Standing on a shelf beside the right tool holder of a cutting head, this bridge seats the turning servo and carries the small belt pulley under it. From the pulley's axis at the shelf's top (x outward, y to the gantry), the servo's face is at z 27: 40 mm flange, 30 mm pilot, M4 on 46 mm; the pulley has a 25 mm flange up to z 12 and a 15 mm hub with a 15 x 24 x 5 bearing at z 19 to 24; M3 screws come up through the shelf at x -16, y ±8. The belt, 2.4 mm thick, leaves toward the holder at (46, -55.5), pulls 100 N at z 6 and must slip over the flange for a change; the room beside it runs from x -23 to 21, leads rising behind the inner edge need a tie, and 300 are needed a year.

The belt has to leave freely toward the holder, so the bridge stands on one leg, on the far side. I mill it from 6061, 40 mm square like the servo's flange, which leaves 1 mm to the outer neighbour. The top is 9 mm thick: a 30 mm pilot 3 mm deep, the 24 mm bearing seat below it, and a 1 mm lip under the bearing. With its own bearing the pulley holds the belt taut even without a servo.

The leg is 7 mm thick. A 30.5 mm hollow leaves 2.75 mm beside the pulley's flange, enough for the 2.4 mm belt, and 4.75 mm of leg at its middle. That is why the screws stand either side of it.

Across the leg the belt pulls 64 N at 6 mm height. Over the 3 mm from screw to edge that asks 64 N of each M3, which is little. A 3 mm hole through the leg takes the tie.

CAD program (CadQuery, mm):

```python
"""Right bridge."""

import math
import cadquery as cq

SIDES = (-1, 1)
LEAD_IN = 0.5
SNUG = 0.01
PITCH = {2.5: 0.45, 3: 0.5, 4: 0.7, 5: 0.8}
SERVO_PILOT = 30
SERVO_PILOT_DEPTH = 3
SERVO_PCD = 46
HOUSING_H = 59
SHELF_X = -66
BRIDGE_W, BRIDGE_H, BRIDGE_T, BRIDGE_LEG = 40, 27, 9, 7
PINION, PINION_BEARING = (SHELF_X + BRIDGE_W / 2, 55.5), (15, 24, 5)  # 6802
BELT_WAY_D = 30.5  # the bridge's leg is hollowed to this, so that the belt slips over the small pulley's flange
BRIDGE_SCREW_X = -62
BRIDGE_SCREW_PITCH = 16
BRIDGE_SCREWS = [(BRIDGE_SCREW_X - PINION[0], s * BRIDGE_SCREW_PITCH / 2) for s in SIDES]
TIE_Y, TIE_Z = 71.5, 66  # hole for the tie that relieves the leads


def bolt_circle(d, angles=(45, 135, 225, 315)):
    return [(d / 2 * math.cos(math.radians(a)), d / 2 * math.sin(math.radians(a))) for a in angles]


def tap(part, plane, points, d, depth):
    """Blind threads, with the core hole two pitches deeper."""
    return (
        part.copyWorkplane(cq.Workplane(plane))
        .pushPoints(points)
        .hole(d, depth)
        .pushPoints(points)
        .hole(d - PITCH[d], depth + 2 * PITCH[d])
    )


half, (_, seat_d, width) = BRIDGE_W / 2, PINION_BEARING
under = BRIDGE_H - BRIDGE_T
seat_top = BRIDGE_H - SERVO_PILOT_DEPTH
seat_r = (seat_d - SNUG) / 2

top = cq.Plane(origin=(0, 0, BRIDGE_H), xDir=(1, 0, 0), normal=(0, 0, 1))
bottom = cq.Plane(origin=(0, 0, 0), xDir=(1, 0, 0), normal=(0, 0, -1))

belt_way = cq.Workplane("XY").circle(BELT_WAY_D / 2).extrude(under)

# servo pilot, bearing seat and the shoulder below it
bore = (
    cq.Workplane("XZ")
    .polyline([
        (0, under),
        (seat_d / 2 - 1, under),
        (seat_d / 2 - 1, seat_top - width),
        (seat_r, seat_top - width),
        (seat_r, seat_top - 0.3),
        (seat_r + 0.3, seat_top),
        (SERVO_PILOT / 2, seat_top),
        (SERVO_PILOT / 2, BRIDGE_H - LEAD_IN),
        (SERVO_PILOT / 2 + LEAD_IN, BRIDGE_H),
        (0, BRIDGE_H),
    ])
    .close()
    .revolve(360, (0, 0, 0), (0, 1, 0))
)

tie_hole = (
    cq.Workplane("YZ", origin=(-half, TIE_Y - PINION[1], TIE_Z - HOUSING_H))
    .circle(3 / 2)
    .extrude(BRIDGE_LEG)
)

bridge = (
    cq.Workplane("XZ")
    .polyline([
        (-half, 0),
        (BRIDGE_LEG - half, 0),
        (BRIDGE_LEG - half, under),
        (half, under),
        (half, BRIDGE_H),
        (-half, BRIDGE_H),
    ])
    .close()
    .extrude(half, both=True)
    .cut(belt_way)
    .cut(bore)
)
bridge = tap(bridge, top, bolt_circle(SERVO_PCD), 4, 6)
bridge = tap(bridge, bottom, BRIDGE_SCREWS, 3, 9)
bridge = bridge.cut(tie_hole)

result = bridge
```
